A hand lever drives an oil pump's plunger through this part, which swings 80 degrees in a bush and must itself end the swing, both ways, on a fixed lug. Outward from the inner end of the bush's housing lie the 18 mm bush (0.6 to 25.6 mm), an O-ring seal (29.1), a hub of 18 mm bore (33.8 to 54.8) and the lever's 12 mm shank, crossing at 44.3 and clamped by an M6 set screw from the outer end; inward, the lug, part of a ring of 20.6 mm bore, reaches 6.5 mm with its flat top 7 mm below the axis, and a slide block of 10 mm bore lies at 7.5 to 19 mm, centred 8 mm off the axis and 40 degrees behind the lever. It is fitted through a 28 mm bore that ends 7.7 mm inward, runs in oil, and takes 2.2 kN from the block and 55 N m against the lug; 300 a year.

Pin, disc and journal are one piece, so no joint has to carry the 55 N m between them. I turn it from 42CrMo4 on two centres 8 mm apart, induction-harden it 1.5 mm deep from the pin's tip onwards and grind the running faces.

The pin bends most where it leaves the disc: 2.2 kN x 7 mm on the 9.4 mm grinding relief gives about 190 MPa. The reliefs at pin and journal have 0.6 mm radii.

The disc is 27.5 mm across. The pin's outer side sweeps a 26 mm circle, and the bore for fitting is 28. Two flats on the disc, 7 mm from the axis and 80 degrees apart, meet the lug at either end of the swing. The disc also keeps the shaft from moving outwards.

The journal is 17.96 mm across. Its end tapers to 16.5 mm to lead the seal on. A 12 mm cross hole takes the lever's shank, and an M6 thread runs in from the end to meet it.

The model, in build123d:

```python
"""Eccentric shaft. z = 0 is the disc's outer face, 0.2 mm inward of the housing's inner end; z points outward, and the lever toward -x."""

import math
from build123d import *

RUN = 0.04  # running or locating clearance, taken off the shaft
BREAK = 0.3
EDGE = 0.5
UNDERCUT_R, UNDERCUT_DEPTH, UNDERCUT_W = 0.6, 0.3, 2.5  # DIN 509 E, at ground shoulders
PUMP_X = 85  # middle of the plunger, measured along the shaft's axis
SHAFT_Z = 24
HUB_X = 133
HUB_W = 21
SHAFT_PROUD = 1.5
LEVER_SHANK_D = 12
LEVER_SCREW = 6
LEVER_X = HUB_X + HUB_W / 2
SWING = 80
THROW = 8
PIN_D = 10
PIN_L = 12
SHAFT_D = 18
DISC_D = 27.5
DISC_T = 7
STOP_FLAT = 7
STOP_RUN_OUT = 1
STOP_R = 0.75
HEAD_AF = 10
PUMP_STROKE = 2 * THROW * math.sin(math.radians(SWING / 2))
PIN_Z = SHAFT_Z + THROW * math.cos(math.radians(SWING / 2))
PIN_CENTRE = (SHAFT_Z - PIN_Z, PUMP_STROKE / 2, 0)
DISC_X = PUMP_X - HEAD_AF / 2 + PIN_L + DISC_T
SHAFT_L, SHAFT_END_D, SHAFT_LEAD = HUB_X + HUB_W + SHAFT_PROUD - DISC_X, 16.5, 1.5  # its end leads the O-ring on
UP = (0, 0, 1)
DOWN = (0, 0, -1)
LEFT = (-1, 0, 0)


def outline(points, at=(0, 0, 0), way=UP):
    corners = [Vector(p[0] / 2, p[1]) for p in points]
    path = []
    for k, (point, corner) in enumerate(zip(points, corners)):
        beside = corners[k - 1], corners[(k + 1) % len(corners)]
        path += [corner + (other - corner).normalized() * point[2] for other in beside] if len(point) > 2 else [corner]
    frame = Plane(origin=at, z_dir=way)
    with BuildSketch(Plane(origin=at, x_dir=frame.x_dir, z_dir=-frame.y_dir)) as half:
        Polygon(*path, align=None)
    return half.sketch


def step(d, start, end):
    return [(d, start), (d, end)]


def undercut(d, shoulder, way, inside=False):
    """A grinding relief from the shoulder, up (1) or down (-1), out to the ground diameter."""
    root = d + (2 if inside else -2) * UNDERCUT_DEPTH
    return [(root, shoulder), (root, shoulder + way * (UNDERCUT_W - UNDERCUT_DEPTH / math.tan(math.radians(15)))), (d, shoulder + way * UNDERCUT_W)]


def bore(at, way, points):
    """Cuts a hole of that outline, (diameter, depth), into the part being built."""
    closed = [(0, points[0][1]), *points] + ([(0, points[-1][1])] if points[-1][0] else [])
    revolve(outline(closed, at, way), Axis(at, way), mode=Mode.SUBTRACT)


def circles(builder, d, z):
    """The round edges of that diameter at that height."""
    return builder.edges().filter_by(GeomType.CIRCLE).filter_by(lambda edge: abs(2 * edge.radius - d) + abs(edge.arc_center.Z - z) < 0.001)


d, pin, tip = SHAFT_D - RUN, PIN_D - RUN, -DISC_T - PIN_L
journal_relief, pin_relief = undercut(d, 0, 1), undercut(pin, -DISC_T, -1)
with BuildPart() as shaft:
    revolve(outline([(0, -DISC_T), (DISC_D, -DISC_T), (DISC_D, 0, BREAK), *journal_relief, (d, SHAFT_L - SHAFT_LEAD), (SHAFT_END_D, SHAFT_L), (0, SHAFT_L)]), Axis.Z)
    revolve(outline([(0, tip), (pin, tip, EDGE), *pin_relief[::-1], (0, -DISC_T)], PIN_CENTRE), Axis(PIN_CENTRE, UP))
    fillet(circles(shaft, *journal_relief[0]) + circles(shaft, *pin_relief[0]), UNDERCUT_R)
    for turn in (0, -SWING):  # the stop flats run out in the journal's relief
        with BuildSketch(Plane.XZ.rotated((0, 0, turn))), Locations((STOP_FLAT, STOP_RUN_OUT)):
            RectangleRounded(DISC_D, 2 * DISC_T, STOP_R, align=(Align.MIN, Align.MAX))
        extrude(amount=DISC_D, both=True, mode=Mode.SUBTRACT)
    bore((SHAFT_D / 2, 0, LEVER_X - DISC_X), LEFT, step(LEVER_SHANK_D, 0, SHAFT_D))  # the lever's shank goes through here and pins the hub
    bore((0, 0, SHAFT_L), DOWN, step(LEVER_SCREW, 0, SHAFT_L + DISC_X - LEVER_X))

result = shaft.part
```
